I need the anchor that holds the inner end of a clock mainspring to its winding arbor. The arbor is 8 mm in diameter there, with a 2 mm reamed hole straight through it. The spring is a strip 8 mm wide and 0.3 mm thick, with a round 4 mm eye near its end. Fully wound, it pulls round the arbor with 190 N mm.

When the spring runs down, the inner coil goes slack, and the eye must not come off. The next coil passes over the anchor, so nothing may stand more than 1 mm above the arbor's surface. It works indoors in light oil. We need 300 a year.

The pull at the eye is about 190 / 4.15 = 46 N. That is little for steel: over the 2.02 mm shank it gives 46 / 3.2 = 14 MPa of shear. Keeping hold of a slack coil matters more than strength.

So the hook is a small headed pin, turned from free-cutting bar. The head is 3.8 mm across and just passes through the 4 mm eye. When the spring pulls, the eye moves sideways against the neck, and the head overhangs the strip by 0.65 mm. The neck is 0.45 mm long, which leaves the 0.3 mm strip 0.15 mm of freedom.

But a head that goes in through the eye can come out the same way. If the coil goes quite slack, the eye can centre itself on the head and lift off, so the hook alone doesn't meet that need. The spring's designer is therefore asked to have its inner coil closed in to 7.5 mm inside. That is 0.5 mm less than the arbor, so the coil still grips when nothing pulls, and keeps the eye down. At fitting, the coil is opened only as far as the head needs, so that it springs back.

The head is only 0.4 mm thick, so its middle stands 0.85 mm above the arbor. But the head is flat and the arbor is round. With a plain 0.2 mm chamfer, the edge of its top, 1.7 mm off centre, would lie √(4.85² + 1.7²) = 5.14 mm from the arbor's axis. That is 1.14 mm above the surface, 0.14 mm over the limit. So the head has a bevel 1 mm wide and 0.3 mm deep. The bevel's upper edge lies √(4.85² + 0.9²) = 4.93 mm from the axis, and its lower edge √(4.55² + 1.9²) = 4.93 mm. The highest point is thus 0.93 mm above the surface, which leaves 0.07 mm for errors in turning. The model below shows only the hook, not the closed-in coil. The shank is 2.02 mm in diameter and 6 mm long, a light press in the reamed hole. A 0.2 mm chamfer starts it. The bevel slopes only 17°, so it leaves a corner of 107° at the head's rim, where the next coil bears. This corner is to be rounded by about 0.05 mm with a fine file in the lathe; the model shows it sharp.

The model, in CadQuery:

```python
"""Spring hook. Its head overhangs the spring's eye as long as the eye lies against the neck; the closed-in inner coil keeps a slack eye down."""

import cadquery as cq

LEAD_IN = 0.3
TIGHT = 0.04
HOOK_L = 6
HOOK_NECK = 0.45
HOOK_HEAD_D = 3.8
HOOK_HEAD_H = 0.4
HOOK_BEVEL_W = 1
HOOK_BEVEL_H = 0.3
LINK_BORE = 2
PIN_D = 2.5


def stepped(steps, bore=0.0, lead=LEAD_IN):
    """The half section of a turned piece from (z, diameter) at the start of each step and (z,) at the end; both ends have a lead-in, and so has a press seat."""
    points = [(r[1] / 2, z) for r, after in zip(steps, steps[1:]) for z in (r[0], after[0])]
    for k in range(1, len(points) - 1, 2):
        if 0 < points[k][0] - points[k + 1][0] < 0.1:
            points[k + 1] = (points[k + 1][0], points[k][1] + 0.3)
    (r0, z0), (r1, z1) = points[0], points[-1]
    return [(bore / 2, z0), (r0 - lead, z0), (r0, z0 + lead), *points[1:-1], (r1, z1 - lead), (r1 - lead, z1), (bore / 2, z1)]


SPRING_HOOK = stepped([(-HOOK_L, LINK_BORE + TIGHT / 2), (0, PIN_D), (HOOK_NECK, HOOK_HEAD_D), (HOOK_NECK + HOOK_HEAD_H,)], lead=0.2)
top = HOOK_NECK + HOOK_HEAD_H
# A bevel replaces the head's lead-in, so that the flat head stays within 1 mm of the round arbor
section = [*SPRING_HOOK[:-3], (HOOK_HEAD_D / 2, top - HOOK_BEVEL_H), (HOOK_HEAD_D / 2 - HOOK_BEVEL_W, top), SPRING_HOOK[-1]]

result = cq.Workplane("XZ").polyline(section).close().revolve(360, (0, 0, 0), (0, 1, 0))
```
